A hardened steel gear shaft in a small servo turns in two bearings, one at each end. One part number should serve both. Depths are from the floor of the seat.

- Seat: a 3.00 mm hole in glass-filled nylon, 2.8 mm deep or slightly more.
- Shaft: 1.98 mm journal. At one end it stops 0.15 mm above the seat's floor; at the other it runs on through a hole in the floor.
- Thrust: the gear's shoulder, over 3 mm across, should meet the bearing at 3.0 mm, clear of the nylon.
- Load: up to 230 N across the shaft at the servo's worst load; about 750 rpm unloaded, greased.
- The bearing must stay put without glue.
- 40,000 a year, two per servo.

Brass runs well with grease against a hardened journal, and a plain sleeve is turned and reamed in one holding, then parted off. That keeps bore, outside and thrust face true to each other.

The bore is 2.00 mm and goes right through, so the same piece serves the end where the shaft runs on. It leaves 0.02 of play. Where the shaft stops short, about 2.55 mm of journal bears: 230 / (1.98 x 2.55) = 46 MPa at the worst load.

The outside is 3.03 mm, a press of 0.03 in the nylon, with a 0.2 chamfer at the end that enters first. At 3 mm long the sleeve stands 0.15 to 0.2 proud of its seat, so the gear's shoulder rubs on brass. The bore has a 0.1 chamfer at the thrust face.

The model, in FreeCAD:

```python
"""Bush. Its thrust face is on top; the other end is pressed in first."""

import FreeCAD as App
import Part
from FreeCAD import Vector

SMALL_LEAD_IN = 0.2
EDGE = 0.1
STAGE_4_PIN = 2
BUSH_D = 3
BUSH_LENGTH = 3
BUSH_PRESS = 0.03


def bore(d, mouth, floor, lead_in):
    """A straight hole from its mouth to its floor, with a chamfer at the mouth."""
    hole = Part.makeCylinder(d / 2, mouth - floor, Vector(0, 0, floor))
    entry = Part.makeCone(d / 2, d / 2 + lead_in, lead_in, Vector(0, 0, mouth - lead_in))
    return hole.fuse(entry)


bush = Part.makeCylinder((BUSH_D + BUSH_PRESS) / 2, BUSH_LENGTH)
bottom_edges = [e for e in bush.Edges if e.CenterOfMass.z < 0.001]
bush = bush.makeChamfer(SMALL_LEAD_IN, bottom_edges)
bush = bush.cut(bore(STAGE_4_PIN, BUSH_LENGTH, 0, EDGE)).removeSplitter()

result = bush
Part.show(result)
```
